One wall of a drone's camera pod; a pod has two, 30 mm apart inside. Coordinates are x forward and h up, from the middle of the floor's top face.

- Camera: M2 pivot screw at (2.5, 14.5), clamping the wall with 200 N between a 4 mm head and a 5 mm flange.
- Floor, 2 mm thick: a 22.1 mm notch centred on x 0, with a 15 mm tenon inside it.
- Tabs of 2 mm plates: front, 14 mm long at (13.1, 21.6), sloping 45 degrees down forward; top, 15 mm at (-3, 30.5), level; rear, 10 mm at (-28.5, 16.5), upright, with a spare place at x -18.5.
- M3 spacers at (17, 10.5), (-9.5, 6.5) and (-9.5, 26.5).
- Keep clear: screw heads at x ±15.25, 5.7 mm wide, up to h 1.65; a circuit board below h -5.5; the space behind x -36, for the propellers and their clearance.
- Cable ties hold wiring and an aerial tube.
- Crash load: 50 N rearward on the top edge.
- 600 a year; no glass or conductive dust.

The pod's other plates all locate in this wall, so its slots matter most. It is milled from 2 mm phenolic laminate. Such sheet can be 0.1 mm or more off its nominal thickness, so a pod's six plates come from one sheet, and the slots are finished 0.02 mm under its measured thickness (1.98 mm as drawn): each tab is a light press and has no play.

- One piece serves left and right. Tab slots and screw holes therefore have 0.3 mm lead-ins on both faces.
- A keel 22 mm long reaches down to h -4.5 through the floor's notch, with 0.05 mm at each end, and takes fore-and-aft loads. It stays 1 mm above the circuit board.
- The tenon's slot has 15.2 mm flats, leaving room for the tenon's root fillets. Only 2.4 mm of keel remains beyond each end of the slot. I estimate 90 MPa there in the crash; this is the place to test.
- Beside the keel the lower edge rises to h 4, which clears the screw heads by 2.35 mm.
- The nose is a 19 mm arc, nearly centred on the pivot. The tail ends at x -33, short of the propellers.
- Three pairs of 1.5 mm slots take the ties.

The part in FreeCAD (millimetres):

```python
"""Side plate, lying flat: y is the height h, and z runs through its thickness."""

import math

import FreeCAD as App
import Part
from FreeCAD import Vector

M3_HOLE = 3.2
M2_HOLE = 2.2
LEAD_IN = 0.3
POD_T = 2
TAB_PRESS = 0.02  # each tab is a light press across its faces, so that it has no play and its plate stands by itself
SLOT_W = POD_T - TAB_PRESS
SMALL_R = 1
CORNER_R = 1.5
BEND_R = 2
TIE_W = 1.5  # slots for cable ties
NOSE_X, NOSE_R, CHIN_R, CROWN_H, CROWN_X = 21.5, 19, 7, 34.5, -19.5
TAIL_X, TAIL_TOP, TAIL_BOTTOM = -33, 28.5, 7
SILL_H, SILL_X = 4, -17.5  # the lower edge, which passes over the floor screws
KEEL_X, KEEL_H = 11, -4.5  # reaches down through a notch in the floor, and takes the floor's tenon
PIVOT = (2.5, 14.5)
WINDOW_R = (6.5, 11)  # two quarter rings round the pivot
CROSS_AT = [(17, 10.5), (-9.5, 6.5), (-9.5, 26.5)]  # front, lower rear, upper rear
TIE_L, TIE_PITCH = 4, 2.8
TIE_PAIRS = [((-23.5, 25), 0), ((-23.5, 11.5), 0), ((-12.8, 23), 45)]  # middle and slope; the last pair is for tying on an aerial tube
TENON_W, TENON_PLAY = 15, 0.1  # the play at each end is room for its fillets
TOP_H = 29.5
TOP_TAB_X, TOP_TAB = -3, 15
FRONT_SLOPE, FRONT_OFF = 45, 11.5  # its lean, and its back face from the pivot
FRONT_TAB_AT, FRONT_TAB = -2.5, 14
REAR_X, REAR_SPARE_X = -28.5, -18.5  # its middle plane, and a second place for it
REAR_TAB_H = 16.5
REAR_TAB = 10

UP = Vector(0, 0, 1)


def outline(corners):
    """A face through corners (x, y, radius), anticlockwise."""
    arcs = []
    for i, (x, y, radius) in enumerate(corners):
        corner = Vector(x, y, 0)
        back = (Vector(*corners[i - 1][:2]) - corner).normalize()
        ahead = (Vector(*corners[(i + 1) % len(corners)][:2]) - corner).normalize()
        half = back.getAngle(ahead) / 2
        reach = radius / math.tan(half)
        inward = (back + ahead).normalize()
        arcs.append((corner + back * reach,
                     corner + inward * (radius / math.sin(half) - radius),
                     corner + ahead * reach))
    edges = []
    for i, (start, middle, end) in enumerate(arcs):
        edges.append(Part.LineSegment(arcs[i - 1][2], start).toShape())
        edges.append(Part.Arc(start, middle, end).toShape())
    return Part.Face(Part.Wire(edges))


def on_front_plate(along, off):
    """(x, height) of a point so far up the front plate's slope and so far in front of the pivot."""
    return Vector(*PIVOT) + App.Rotation(UP, 90 - FRONT_SLOPE).multVec(Vector(off, along, 0))


def slot(middle, flats, width, slope):
    """A cutter for a round-ended slot, as thick as the plate; flats is the length of its straight sides."""
    x, r = flats / 2, width / 2
    face = Part.Face(Part.Wire([
        Part.LineSegment(Vector(-x, -r, 0), Vector(x, -r, 0)).toShape(),
        Part.Arc(Vector(x, -r, 0), Vector(x + r, 0, 0), Vector(x, r, 0)).toShape(),
        Part.LineSegment(Vector(x, r, 0), Vector(-x, r, 0)).toShape(),
        Part.Arc(Vector(-x, r, 0), Vector(-x - r, 0, 0), Vector(-x, -r, 0)).toShape()]))
    face.Placement = App.Placement(Vector(*middle), App.Rotation(UP, slope))
    return face.extrude(Vector(0, 0, POD_T))


TAB_SLOTS = [
    ((0, -POD_T / 2), TENON_W + 2 * TENON_PLAY, 0),
    (on_front_plate(FRONT_TAB_AT, FRONT_OFF + POD_T / 2), FRONT_TAB, -FRONT_SLOPE),
    ((TOP_TAB_X, TOP_H + POD_T / 2), TOP_TAB, 0),
    ((REAR_SPARE_X, REAR_TAB_H), REAR_TAB, 90),
    ((REAR_X, REAR_TAB_H), REAR_TAB, 90)]

inner, outer = WINDOW_R
window = Part.Face(Part.Wire([
    Part.makeCircle(outer, Vector(0, 0, 0), UP, 90, 180),
    Part.LineSegment(Vector(-outer, 0, 0), Vector(-inner, 0, 0)).toShape(),
    Part.makeCircle(inner, Vector(0, 0, 0), UP, 90, 180),
    Part.LineSegment(Vector(0, inner, 0), Vector(0, outer, 0)).toShape()])).extrude(Vector(0, 0, POD_T))
window = window.makeFillet(SMALL_R, [e for e in window.Edges if e.BoundBox.ZLength > POD_T / 2])

profile = outline([
    (-KEEL_X, KEEL_H, BEND_R), (KEEL_X, KEEL_H, BEND_R), (KEEL_X, SILL_H, BEND_R), (NOSE_X, SILL_H, CHIN_R), (NOSE_X, CROWN_H, NOSE_R),
    (CROWN_X, CROWN_H, CORNER_R), (CROWN_X, TAIL_TOP, SMALL_R), (TAIL_X, TAIL_TOP, CORNER_R), (TAIL_X, TAIL_BOTTOM, BEND_R),
    (CROWN_X, TAIL_BOTTOM, BEND_R), (SILL_X, SILL_H, BEND_R), (-KEEL_X, SILL_H, BEND_R)])
plate = profile.extrude(Vector(0, 0, POD_T))

cutters = [slot(middle, flats, SLOT_W, slope) for middle, flats, slope in TAB_SLOTS]
for hole, places in ((M3_HOLE, CROSS_AT), (M2_HOLE, [PIVOT])):
    for place in places:
        cutters.append(Part.makeCylinder(hole / 2, POD_T, Vector(*place)))
plate = plate.cut(cutters)

# one piece serves both sides, so slots and holes have their lead-in on both faces
rims = []
for face in plate.Faces:
    if face.BoundBox.ZLength < POD_T / 2:
        for wire in face.Wires:
            if not wire.isSame(face.OuterWire):
                rims.extend(wire.Edges)
plate = plate.makeChamfer(LEAD_IN, rims)

# the tie slots and windows keep sharp rims
cutters = []
for middle, slope in TIE_PAIRS:
    for off in (-TIE_PITCH / 2, TIE_PITCH / 2):
        place = Vector(*middle) + App.Rotation(UP, slope).multVec(Vector(0, off, 0))
        cutters.append(slot(place, TIE_L - TIE_W, TIE_W, slope))
for turn in (0, 180):
    cutters.append(window.rotated(Vector(0, 0, 0), UP, turn).translated(Vector(*PIVOT)))
plate = plate.cut(cutters)

result = plate
Part.show(result)
```
